- Job: hold the two long side members of a router's bed parallel and at their distance.
- The side members' inner faces are 1040 apart. They are 160 high, their long edges are rounded to 20, and their tops are the datum; nothing may stand above them.
- Five members are spread along 3580 mm of bed.
- If one side's gantry drive stalls while the other pulls at its peak, one side member is pushed lengthwise with 2.5 kN against the other.
- A vacuum manifold hangs at mid-length under three of the five, with up to 0.5 kN each. Its top is 120 below the datum.
- 1500 a year, all alike.

The five members work like the rungs of a ladder, so each takes about 0.5 kN sideways and must be stiff in that direction as well as downward. A square tube suits both. I choose 120 x 120 x 8 in S235: its height reaches from the datum down to the manifold, which can then be welded straight to it.

With both ends welded, one side shifts 510 x 1040³ / (12 x 210,000 x 7.0e6) = 0.03 mm against the other. The manifold bends it by less than 0.01.

The tube is a plain saw cut, 1040 long and square at both ends, with no holes. The side members set the length, so the saw stop sets the bed's width. It is painted after welding.

The top wall alone doesn't reach the side members: their rounded edges leave a gap of 4 at the wall's underside and 20 at its top, too wide to weld without a backing. So a steel strip 85 x 20 x 4 is tacked under the top wall at each end before the tube goes in. It stands out 1.5 and no more, as its lower edge meets the rounding at 1.7; the gap is then filled with weld on that strip and ground flush with the datum. The wall with the strips goes up.

The model, in FreeCAD:

```python
"""Cross member, drawn upright: its length runs along z, and its top faces +y. The origin is the tube's middle, which lies 60 below the side members' tops."""

import FreeCAD as App
import Part
from FreeCAD import Vector

SIDE_TUBE = (200, 160, 10)
FRAME_TUBE = (120, 120, 8)
BED_HALF = 720
INNER_HALF = BED_HALF - SIDE_TUBE[0]
BACKING, BACKING_OUT = (85, 4, 20), 1.5  # weld backing strips: width, thickness, length; they stand out toward the side members' rounded edges


def rounded_bar(w, h, radius, length):
    """Bar along z with rounded long edges, centred on the origin."""
    bar = Part.makeBox(w, h, length, Vector(-w / 2, -h / 2, -length / 2))
    long_edges = [e for e in bar.Edges if e.BoundBox.ZLength > length / 2]
    return bar.makeFillet(radius, long_edges)


def tube(section, length):
    """Cold-formed hollow section (EN 10219), centred on the origin."""
    w, h, wall = section
    outer = rounded_bar(w, h, 2 * wall, length)
    inner = rounded_bar(w - 2 * wall, h - 2 * wall, wall, length)
    return outer.cut(inner)


member = tube(FRAME_TUBE, 2 * INNER_HALF)

backings = []
for way in (-1, 1):
    middle = Vector(0, FRAME_TUBE[1] / 2 - FRAME_TUBE[2] - BACKING[1] / 2, way * (INNER_HALF + BACKING_OUT - BACKING[2] / 2))
    backings.append(Part.makeBox(*BACKING, middle - Vector(*BACKING) / 2))  # tacked under the top wall

result = member.multiFuse(backings).removeSplitter()
Part.show(result)
```
